- Toothed disc that drives a robot's link track. It works as a pair with a second toothed disc further out on the same axis, with a 25 mm gap between their faces.
- Drive comes from a 10 mm steel hub with a flat 4 mm from its axis; up to 0.93 N m at stall.
- Three posts, on a 10 mm radius and 120° apart, carry torque on to the second disc. Each takes an M3 screw through this disc.
- Track: hinge pitch 7.7 mm, hinge barrels 3.4 mm across. Teeth enter windows 3.6 mm wide in the axial direction, with 3.3 mm of depth beyond the pin line.
- The track wraps only 31° of the disc and may hang slack.
- One turn should move about 150 mm of track.
- The teeth of both discs must line up.
- 4,000 a year; dusty indoor floors.

Twenty teeth at 7.7 mm give 154 mm a turn and a pitch radius of 24.6 mm. With 31° of wrap about two teeth pull, so their shape matters more than their strength. Each flank starts square to its link, so the pull has no part that lifts the barrel. Teeth stand 3 mm above the pin line, 0.3 mm short of the window's end.

Sheet of 2 mm leaves 0.8 mm a side in the windows. Even if one tooth took the whole 38 N at its tip, its 3.9 mm root would see about 23 MPa. Aluminium 6061-T6, laser cut and anodised, is enough, and the laser cuts teeth and holes in one go.

The centre is a D-shaped hole with 0.15 mm of play a side. Three windows between the posts save weight.

The posts repeat every 120°, which is 6⅔ teeth, so only one of three positions lines up the pair. A 2.5 mm marker hole shows which.

The model, in FreeCAD:

```python
"""Inner sprocket disc."""

import math

import FreeCAD as App
import Part
from FreeCAD import Vector

SHEET = 2
M3_CLEAR = 3.4
PITCH = 7.7
KNUCKLE_R = 1.7
TEETH, TOOTH_H, TOOTH_TIP_W, TOOTH_SEAT_R = 20, 3, 0.8, 1.95
FLANK_ANGLE, FLANK_L = 0, 0.6  # only two teeth pull: square to its link, a flank keeps a lone knuckle with a friction of 0.1, however slack the track
PITCH_R = PITCH / 2 / math.sin(math.pi / TEETH)
POST_R = 10
SPOKE_WINDOW_RS, SPOKE_WINDOW_ANGLE, SPOKE_WINDOW_CORNER = (12, 18.5), 72, 1.5
MARKER_R, MARKER_D = 16, 2.5  # lines up the teeth of the two discs
HUB_D = 10
HUB_FLAT = 4
HUB_PLAY = 0.3

ORIGIN, Z = Vector(0, 0, 0), Vector(0, 0, 1)


def polar(r, degrees, about=ORIGIN):
    return about + Vector(r * math.cos(math.radians(degrees)), r * math.sin(math.radians(degrees)), 0)


def arc(a, b, c):
    return Part.Arc(a, b, c).toShape()


def line(a, b):
    return Part.LineSegment(a, b).toShape()


def prism(edges):
    return Part.Face(Part.Wire(edges)).extrude(Vector(0, 0, SHEET))


def make_disc():
    """A tooth gap and the marked spoke lie on +x."""
    half = 180 / TEETH
    chord = PITCH_R * math.cos(math.radians(half))
    seat = Vector(PITCH_R + TOOTH_SEAT_R - KNUCKLE_R, 0, 0)
    tip_r, tip_angle = math.hypot(chord + TOOTH_H, TOOTH_TIP_W / 2), half - math.degrees(math.atan2(TOOTH_TIP_W / 2, chord + TOOTH_H))
    tip = polar(tip_r, tip_angle)
    slope = half + FLANK_ANGLE
    root = polar(TOOTH_SEAT_R, 90 + slope, seat)
    shoulder = polar(FLANK_L, slope, root)

    # the arc from shoulder to tip leaves the flank tangentially
    rise = tip - shoulder
    turn = math.degrees(math.atan2(rise.y, rise.x)) - slope
    middle = polar(rise.Length / 2 / math.cos(math.radians(turn / 2)), slope + turn / 2, shoulder)

    low_tip, low_middle, low_shoulder, low_root = [Vector(p.x, -p.y, 0) for p in (tip, middle, shoulder, root)]
    gap = [
        arc(low_tip, low_middle, low_shoulder),
        line(low_shoulder, low_root),
        arc(low_root, seat - Vector(TOOTH_SEAT_R, 0, 0), root),
        line(root, shoulder),
        arc(shoulder, middle, tip),
        arc(tip, polar(tip_r, half), polar(tip_r, 2 * half - tip_angle)),
    ]
    blank = prism([edge.rotated(ORIGIN, Z, i * 360 / TEETH) for i in range(TEETH) for edge in gap])

    inner, outer = [[polar(r, way * SPOKE_WINDOW_ANGLE / 2) for way in (-1, 0, 1)] for r in SPOKE_WINDOW_RS]
    window = prism([arc(*outer), line(outer[2], inner[2]), arc(*reversed(inner)), line(inner[0], outer[0])])
    corners = [e for e in window.Edges if e.BoundBox.ZLength > SHEET / 2]
    window = window.makeFillet(SPOKE_WINDOW_CORNER, corners)

    centre = Part.makeCylinder((HUB_D + HUB_PLAY) / 2, SHEET)
    centre = centre.cut(Part.makeBox(HUB_D, HUB_D, SHEET, Vector(HUB_FLAT + HUB_PLAY / 2, -HUB_D / 2, 0)))

    cutters = [centre, Part.makeCylinder(MARKER_D / 2, SHEET, Vector(MARKER_R, 0, 0))]
    for angle in (0, 120, 240):
        cutters.append(window.rotated(ORIGIN, Z, angle + 60))
        cutters.append(Part.makeCylinder(M3_CLEAR / 2, SHEET, polar(POST_R, angle)))
    return blank.cut(cutters)


result = make_disc()
Part.show(result)
```
